- Control surface on the left wing of a small aircraft, for pitch and roll; 33 degrees each way.
- Datum: the hinge line, starting at the wing's root face and running outboard. The line is swept 16 degrees forward, and spanwise sizes are square to the root face, in mm.
- Hinge rod: 3 mm carbon, fixed in the wing.
- Wing cove: radius 7.2 about the hinge.
- Wing lugs on the rod, each on a neck from the cove's wall: one from 0 to 7.5 along the hinge, 10 across, its neck 8.4 thick; one 6 wide, 6.4 across, its neck 3.6 thick, centred at 153, which also has to hold the elevon endwise.
- The wing tip's face is 304 outboard of the root face.
- The trailing edge continues the wing's: 61 behind the hinge at the root face, 68 at the tip, measured fore and aft.
- Control horn: a tongue 2 thick and 6 deep, from 6 to 18 behind the hinge, glued in on top at 51 along it.
- Air load: 13 N, or 0.3 N m about the hinge.
- 100 a year.

Light weight and free turning decide the shape. The elevon is a hollow PA12 powder print with a 0.75 mm skin and one slotted web 16 mm behind the hinge.

- The nose is a cylinder of 6.3 mm radius about the hinge, so its gap to the cove stays 0.9 mm at every angle. Two straight faces run from it to the trailing edge.
- Bearings 8 mm long at both ends are drilled to 3.1 mm. Funnels inside lead the rod into the middle and outer bearings, which nobody can see during assembly.
- A pocket clears the middle lug up to 36 degrees each way, 3 more than needed. It leaves 0.3 mm on each side of the lug, which holds the elevon endwise.
- The ends stand 3 mm from the root face and 2.3 mm from the tip, so the swept nose can swing.
- A solid block round the horn's slot gives the glue a hold.
- Both ends are open behind the hinge, and the powder is blown through.

The part in build123d (millimetres):

```python
"""Left elevon, in the aircraft's axes: x aft, y from the middle to the right wing, z up from the floor.

It is drawn as the right one and mirrored at the end, so its hinge line starts at (650, -151, 57)."""

import functools
import math
from build123d import *

SKIN = 0.75
FLANGE = 0.8
PLAY, GLUE = 0.3, 0.1  # on the diameter of a printed hole; a glue line
HULL = [(6, 19, 60, 82, 71), (10, 29, 53, 85, 68), (18, 37, 46, 89, 65), (35, 46, 38, 95, 62), (70, 59, 24, 106, 57),
        (115, 72, 9, 118, 52), (185, 79, 1, 129, 48), (270, 78, 0.4, 134, 47), (390, 73, 0.4, 131, 47), (490, 62, 4, 122, 50),
        (590, 50, 11, 115, 56), (685, 39, 22, 110, 63), (755, 30, 36, 106, 70), (795, 28, 41, 103, 72), (822, 26, 49, 100, 74)]
TAIL_X = HULL[-1][0]
WING_Z = 57
EDGE = 0.9
JOINT_Y = 151
TIP_Y = 455
ROOT = [(21, 305, 749, 42, 20), (45, 328, 742, 41, 20), (70, 358, 735, 39, 19), (83, 379, 731, 37, 18), (98, 402, 727, 34, 15),
        (108, 414, 724, 32, 12), (122, 425, 720, 29, 7), (137, 431, 715, 26, 3), (JOINT_Y, 433, 711, 25, 1)]
PANEL = [ROOT[-1], (TIP_Y, 403, 631, 21, 1)]
HINGE_X, HINGE_SWEEP = 650, 16
HINGE = Location((HINGE_X, JOINT_Y, WING_Z), (0, 0, HINGE_SWEEP))  # x aft, y along the hinge
HINGE_WAY = Vector(0, 1, 0).rotate(Axis.Z, HINGE_SWEEP)
HINGE_ROD_D, HINGE_ROD_FROM, HINGE_ROD_LENGTH, HINGE_BORE = 3, -6, 333, 3.1  # the rod is trimmed and its bores are drilled to size
ELEVON_NOSE = 6.3
LUG = 7.5
ELEVON_FROM, ELEVON_TO = 154, 452.7  # the nose swings 1 mm outboard, and the gap takes the print's scatter too
ELEVON_TRAVEL = 36
LUG_GAP = 1.3
KNUCKLE_AT = 153
KNUCKLE = 6
KNUCKLE_D = 6.4
KNUCKLE_NECK = 3.6
KNUCKLE_PLAY = 0.3
ELEVON_WEB, ELEVON_VENT = 16, (11, 38)  # behind the hinge: the web, and the opening in each end that lets the powder out
ELEVON_SLOTS, ELEVON_SLOT = (82, 113, 144, 175, 206, 237, 268), (24, 4.5)  # in the web, along the hinge
ELEVON_END, BUSH = (ELEVON_TO - JOINT_Y) / HINGE_WAY.Y, 8  # along the hinge; length of its bearings
SERVO_X, SERVO_Y, SERVO_Z = 561, 160, 67  # output axis, underside of the ears
SERVO_UP = 9
SERVO_COLLAR = 4
SERVO_SPLINE = 4
ARM, ARM_THICK = 18, 2
ARM_TOP = SERVO_Z + SERVO_UP + SERVO_COLLAR + SERVO_SPLINE + ARM_THICK
HORN_THICK = 2
HORN_TONGUE = (6, 18)
HORN_FOOT = Rot(0, 5.6, 0) * Pos(0, 0, ELEVON_NOSE + 0.04)  # on the elevon's upper face
ARM_TIP = Vector(SERVO_X, SERVO_Y, ARM_TOP - ARM_THICK / 2) + HINGE_WAY * ARM
ROD_AFT, HORN_STATION, _ = (HINGE.inverse() * Location(ARM_TIP)).position  # the pushrod from the servo's arm to the horn runs square to the hinge


def block(x0, x1, y0=-600, y1=600, z0=-50, z1=300):
    return Solid.make_box(x1 - x0, y1 - y0, z1 - z0, Plane(origin=(x0, y0, z0)))


def bar(start, way, d, length):
    return Solid.make_cylinder(d / 2, length, Plane(origin=start, z_dir=way))


def collar(start, way, d0, d1, length):
    return Solid.make_cone(d0 / 2, d1 / 2, length, Plane(origin=start, z_dir=way))


def hinge_bore(wall=0.0):
    return HINGE * bar((0, HINGE_ROD_FROM, 0), (0, 1, 0), HINGE_BORE + 2 * wall, HINGE_ROD_LENGTH + 0.2 + wall)


def middle_bore():
    """As printed: its play lets the third bearing lie a little off the line."""
    return HINGE * bar((0, KNUCKLE_AT - 20, 0), (0, 1, 0), HINGE_ROD_D + PLAY, 40)


def elevon_body(wall=0.0):
    """A round nose about the hinge and two straight faces to the trailing edge."""
    ends = [(HINGE.inverse() * Pos(trail, y, WING_Z)).position for y, _, trail, *_ in PANEL]
    wires = []
    for along in (-25, 325):
        chord = ends[0].X + (ends[1].X - ends[0].X) * (along - ends[0].Y) / (ends[1].Y - ends[0].Y)
        lean = math.asin((ELEVON_NOSE - EDGE / 2) / chord)
        radius, edge = ELEVON_NOSE - wall, EDGE / 2
        shoulder = [Vector(radius * math.sin(lean), along, side * radius * math.cos(lean)) for side in (1, -1)]
        tail = [Vector((radius - edge) / math.sin(lean), along, side * edge) for side in (1, -1)]
        wires.append(Wire([Edge.make_three_point_arc(shoulder[0], (-radius, along, 0), shoulder[1]), Edge.make_line(shoulder[1], tail[1]),
                           Edge.make_line(tail[1], tail[0]), Edge.make_line(tail[0], shoulder[0])]))
    return HINGE * Solid.make_loft(wires, ruled=True)


def elevon_web():
    with BuildPart() as wall:
        add(block(ELEVON_WEB, ELEVON_WEB + SKIN, 30, ELEVON_END - 24))
        with BuildSketch(Plane.YZ):
            with Locations(*((along, 0) for along in ELEVON_SLOTS)):
                SlotOverall(*ELEVON_SLOT)
        extrude(amount=2 * ELEVON_WEB, mode=Mode.SUBTRACT)
    return HINGE * wall.part


def knuckle_pocket():
    """Room in the elevon's nose for the middle hinge, over the whole travel; the cove's lips hide it."""
    with BuildPart() as pocket:
        with BuildSketch(Plane.XZ.offset(-KNUCKLE_AT)):
            Circle(KNUCKLE_D / 2 + 0.5)
            for turn in (-ELEVON_TRAVEL, 0, ELEVON_TRAVEL):
                Rectangle(2 * ELEVON_NOSE, KNUCKLE_NECK + 0.8, turn, align=(Align.MAX, Align.CENTER))
        extrude(amount=KNUCKLE / 2 + KNUCKLE_PLAY, both=True)
    return HINGE * pocket.part


@functools.cache
def make_right_elevon():
    horn, root, cheek = HINGE * Pos(0, HORN_STATION, 0), LUG + LUG_GAP, KNUCKLE / 2 + KNUCKLE_PLAY + 1.5
    funnels = [(0, along, 0) for along in (KNUCKLE_AT - cheek - BUSH, ELEVON_END - 2 * BUSH)]  # lead the rod into the middle and outer bearings
    vent = elevon_body(2 * SKIN) & HINGE * block(*ELEVON_VENT)
    with BuildPart() as room:
        add(elevon_body(SKIN))
        add(block(0, TAIL_X, ELEVON_FROM + FLANGE, ELEVON_TO - FLANGE), mode=Mode.INTERSECT)
        add([HINGE * block(-10, 9, -30, root + 0.9), horn * block(HORN_TONGUE[0] - 1.5, HORN_TONGUE[1] + 1.5, -2.3, 2.3),
             *(HINGE * bar((0, along, 0), (0, 1, 0), HINGE_ROD_D + 2.6, BUSH + 3) for along in (root - 3, ELEVON_END - BUSH - 1))], mode=Mode.SUBTRACT)
        add([HINGE * collar(funnel, (0, 1, 0), 13, HINGE_ROD_D + 2.2, BUSH + 1) for funnel in funnels], mode=Mode.SUBTRACT)
        add(HINGE * block(-10, KNUCKLE_D / 2 + 1.4, KNUCKLE_AT - cheek, KNUCKLE_AT + cheek), mode=Mode.SUBTRACT)
        add(elevon_web(), mode=Mode.SUBTRACT)
    with BuildPart() as elevon:
        add(elevon_body())
        add(block(0, TAIL_X, ELEVON_FROM, ELEVON_TO), mode=Mode.INTERSECT)
        add(room.part, mode=Mode.SUBTRACT)
        add([HINGE * block(-10, 8, -30, root), knuckle_pocket()], mode=Mode.SUBTRACT)  # clear the panel's two lugs
        add(horn * HORN_FOOT * block(HORN_TONGUE[0] - 0.2, HORN_TONGUE[1] + 0.2, -HORN_THICK / 2 - GLUE, HORN_THICK / 2 + GLUE, -6.3, 2), mode=Mode.SUBTRACT)
        add([vent & block(0, TAIL_X, y - 2, y + 2) for y in (ELEVON_FROM, ELEVON_TO)], mode=Mode.SUBTRACT)  # the powder is blown through
        add([HINGE * collar(funnel, (0, 1, 0), 10, HINGE_BORE - 0.2, BUSH) for funnel in funnels], mode=Mode.SUBTRACT)
        add(hinge_bore(), mode=Mode.SUBTRACT)
        add(middle_bore(), mode=Mode.SUBTRACT)
    return elevon.part


part = make_right_elevon()

with BuildPart() as image:
    add(part)
    mirror(about=Plane.XZ, mode=Mode.REPLACE)

result = image.part
```
